Some customers' motors have an 11 mm plain shaft, 23 mm long, where our gearbox hub is bored for 14 mm. I need a sleeve that fills the difference and still lets the hub grip.

Measure from the hub's open end. Its bore is 14.02 mm and 27 mm deep, ending in a step. Four spring fingers form its first 13.5 mm, and a clamp squeezes the first 11 mm. The shaft enters 19 mm and needs about 0.02 mm of sliding play before clamping.

The clamped joint must pass 16.7 Nm by friction, in both directions, at up to 4,000 rpm. The sleeve should stay in the hub when the motor comes off, but pull out by hand tool for a 14 mm shaft. The clamp's room is dry. 3,000 a year.

A closed sleeve would use up clamping force in being squeezed, so this one has a 1 mm slit along its whole length.

The slit also holds it in place. The bush is turned to 14.07 mm, 0.05 mm over the hub's bore, and springs closed as it goes in. Its bore is made 11.07 mm, so that it sits at 11.02 mm and gives the shaft its 0.02 mm of play. Closing it that far takes only about 0.16 mm of the slit.

C45 is strong enough for a 1.5 mm wall that is backed by the hub. Outside and bore are turned in one chucking, to h6 and H6, and gauged before slitting, since extra play costs grip.

At 27 mm long it rests on the hub's step and ends flush, so the shaft can't push it further in. A 0.6 mm chamfer leads it into the hub, and a 0.4 mm one leads in the shaft.

A plain bush couldn't be pulled out for a 14 mm shaft: it is flush at one end, against the step at the other and smooth inside, so a tool has nothing to catch. This one has a 3 mm hole through the wall for a hooked pick, deburred inside and out, a quarter turn from the slit and centred 23 mm from the open end. There it starts at 21.5 mm, clear of the clamp and of the shaft's end at 19 mm.

With the clamp loose, only the bush's own spring holds it. Closing the slit by 0.16 mm takes a force of about 107 N along the wall, which presses on the hub with 2π x 107 = 670 N in all. At a friction of 0.15 the bush comes out with about 100 N, a firm pull by hand on a stout pick.

The part in CadQuery (millimetres):

```python
"""Reducing bush."""

import cadquery as cq

EDGE = 0.4
LEAD = 0.6
CLAMP_SLIP = 0.02
MOTOR_SHAFT = 14
MOTOR_SHAFT_L = 30
SMALL_SHAFT = 11
HUB_BORE = MOTOR_SHAFT + CLAMP_SLIP  # F7, for a k6 shaft
BUSH_SPRING = 0.05  # the slit bush is made so much larger than it sits, and holds itself in the hub
BUSH_D, BUSH_BORE = HUB_BORE + BUSH_SPRING, SMALL_SHAFT + CLAMP_SLIP + BUSH_SPRING
HUB_SETBACK = 4
HUB_BORE_L = MOTOR_SHAFT_L + 1 - HUB_SETBACK
SLIT_W = 1
PICK_HOLE, PICK_HOLE_Z = 3, 23  # for a hooked pick that pulls the bush out; beyond the shaft's end, deburred inside and out

bush = (
    cq.Workplane("XY")
    .circle(BUSH_D / 2)
    .circle(BUSH_BORE / 2)
    .extrude(HUB_BORE_L)
    .faces("<Z")
    .edges(cq.selectors.RadiusNthSelector(0))
    .chamfer(EDGE)
    .faces(">Z")
    .edges(cq.selectors.RadiusNthSelector(-1))
    .chamfer(LEAD)
)
slit = cq.Workplane("XY").box(BUSH_D, SLIT_W, HUB_BORE_L, centered=(False, True, False))

# Through one wall only, a quarter turn from the slit
pick_hole = cq.Workplane("XZ").center(0, PICK_HOLE_Z).circle(PICK_HOLE / 2).extrude(BUSH_D)

result = bush.cut(slit).cut(pick_hole)
```
